Design the wheel that pushes 1.75 mm plastic filament in a 3D printer's feeder. It sits straight on a stepper motor's shaft, and a sprung bearing presses the filament against it.

Distances are from the motor's face and the shaft's axis.

- Shaft: 5 mm diameter, 24 mm long, with a flat 2 mm from the axis from 6 mm outward.
- Filament: its centreline passes 11 mm from the face and 6.375 mm from the axis.
- Torque: 0.24 N m running, 0.28 N m peak.
- The bearing presses with 67 N.
- A lever passes 8.25 mm from the axis, from 13.5 mm outward, so nothing may stick out there.
- The motor's centring boss ends at 2 mm.
- It must come off for cleaning; plastic dust collects on it.
- 20 wanted a year.

The filament's line fixes the diameter: 2 × 6.375 − 1.75 = 11 mm. At that radius 0.24 N m pushes with 44 N. With 67 N of pressure, a smooth wheel would need a friction coefficient of 0.66, more than plastic on metal gives. The rim is therefore knurled where the filament runs, so that it bites.

I turn it from free-cutting brass, which knurls cleanly. Turning, reaming and knurling in one holding keep the rim true to the bore, so the pressure doesn't pulse as it turns. The bore is 5.02 mm for an easy slide fit.

The wheel is 14 mm long and starts 6 mm from the motor's face. That puts the filament 5 mm from its inner end and leaves room beyond for an M3 set screw, 10.5 mm along, which bears on the shaft's flat. A 3 mm long screw ends below the rim, clear of the lever.

The model, in build123d:

```python
"""Drive wheel. z = 0 is its inner end, 6 mm from the motor's face. Knurled where the filament runs; the knurl is drawn plain"""

from build123d import *

SHAFT_D = 5
WHEEL_D = 11
WHEEL_L = 14
WHEEL_SCREW_Z = 10.5
ABOVE, BELOW = (Align.CENTER, Align.CENTER, Align.MIN), (Align.CENTER, Align.CENTER, Align.MAX)
LEFT = (-1, 0, 0)
DRILL_POINT = 0.3  # a 118 degree point, in diameters


def hole(at, along, d, depth, **more):
    """A drilled hole; more: countersink, ream, tap with tap_depth, flat for a flat floor."""
    return {"at": list(at), "along": list(along), "d": d, "depth": depth, **more}


def drill(holes):
    """Cuts holes into the part that is being built."""
    for h in holes:
        with Locations(Plane(origin=h["at"], z_dir=-Vector(*h["along"]))):
            Cylinder(h.get("ream", h["d"]) / 2, h["depth"], align=BELOW, mode=Mode.SUBTRACT)
            if not h.get("flat"):
                with Locations((0, 0, -h["depth"])):
                    Cone(0, h["d"] / 2, DRILL_POINT * h["d"], align=BELOW, mode=Mode.SUBTRACT)
            if "tap" in h:
                Cylinder(h["tap"] / 2, h["tap_depth"], align=BELOW, mode=Mode.SUBTRACT)
            if "countersink" in h:
                Cone(0, h["countersink"] / 2, h["countersink"] / 2, align=BELOW, mode=Mode.SUBTRACT)


WHEEL_HOLE = hole((WHEEL_D / 2, 0, WHEEL_SCREW_Z), LEFT, 2.5, WHEEL_D / 2 + 0.5, tap=3, tap_depth=WHEEL_D / 2 - 1)
WHEEL_CHAMFER, WHEEL_BORE = 0.3, SHAFT_D + 0.02

with BuildPart() as part:
    Cylinder(WHEEL_D / 2, WHEEL_L, align=ABOVE)
    chamfer(part.edges().filter_by(GeomType.CIRCLE), WHEEL_CHAMFER)
    Hole(WHEEL_BORE / 2)
    drill([WHEEL_HOLE])

result = part.part
```
